You are designing a lid that is also a load floor. It closes an opening in the deck of a research car, above the fuses, and users place up to 100 kg on it; count on 1,000 N.

Datum is the opening's centre, at the deck's top face. The opening is 184 mm across the car and 294 mm along it, with 20 mm corner radii. The deck around it is 4 mm aluminium. Four M4 threads are fixed in it, 101 mm left and right and 129 mm fore and aft. The usable floor must be at least 200 x 300 mm, with nothing standing up from it.

Hands reach through the opening for service. Rain and mud, 30 a year. The fuses sit in sealed boxes of their own.

Because boxes slide over it, the lid is a plain plate with sunk screws.

- **Size:** 220 x 330 mm, which laps the deck by 18 mm all round. The load rests on the deck's rim and not on the screws.
- **Thickness:** 4 mm of 5052 aluminium. With 1,000 N spread over the opening the pressure is 0.0185 MPa, and the stress is 0.52 x 0.0185 x 184² / 4² = 20 MPa, a small part of the alloy's strength. The thickness also takes the 2.25 mm deep countersinks with metal left beneath.
- **Screws:** four holes of 4.5 mm, countersunk to 9 mm at 90 degrees for M4 heads.
- **Edges:** the corners have an 8 mm radius. The laser-cut edges are broken on the mill, since hands lift the lid, and the plate is then powder coated.

The lid lies on top of the deck, 4 mm proud. A flush one would need a separate ledge below the opening. The joint has no gasket, so some water will creep in; the sealed fuse boxes keep it from the fuses.

The part in OpenSCAD (millimetres):

```openscad
// Deck hatch. The floor of the load bay; the fuses lie under it.
//
// y counts from the car's rear axle, so the opening's centre lies at x = 0, y = 521; z = 0 is the deck's top face.

$fn = 96;
eps = 0.01;

CLEAR = 4.5;  // ISO 273 medium, M4
PLATE = 4;
// over the fuses
HATCH_W = 220;
HATCH_Y = [356, 686];
HATCH_LAP = 18;
HATCH_SCREW_Y = [392, 650];
HATCH_SCREWS = [for (s = [-1, 1], y = HATCH_SCREW_Y) [s * (HATCH_W - HATCH_LAP) / 2, y]];

SUNK_HEAD = 9;  // ISO 10642 M4


module rectangle(x0, x1, y0, y1, r) {
    translate([x0 + r, y0 + r])
        offset(r)
            square([x1 - x0 - 2 * r, y1 - y0 - 2 * r]);
}

// A through hole with a 90 degree countersink, down from z = 0
module countersunk_hole(d, head, depth) {
    sink = (head - d) / 2;
    translate([0, 0, -depth - eps])
        cylinder(d = d, h = depth + 2 * eps);
    translate([0, 0, -sink])
        cylinder(r1 = d / 2, r2 = head / 2 + eps, h = sink + eps);
}

difference() {
    linear_extrude(PLATE)
        rectangle(-HATCH_W / 2, HATCH_W / 2, HATCH_Y[0], HATCH_Y[1], 8);
    for (p = HATCH_SCREWS)
        translate([p[0], p[1], PLATE])
            countersunk_hole(CLEAR, SUNK_HEAD, PLATE);
}
```
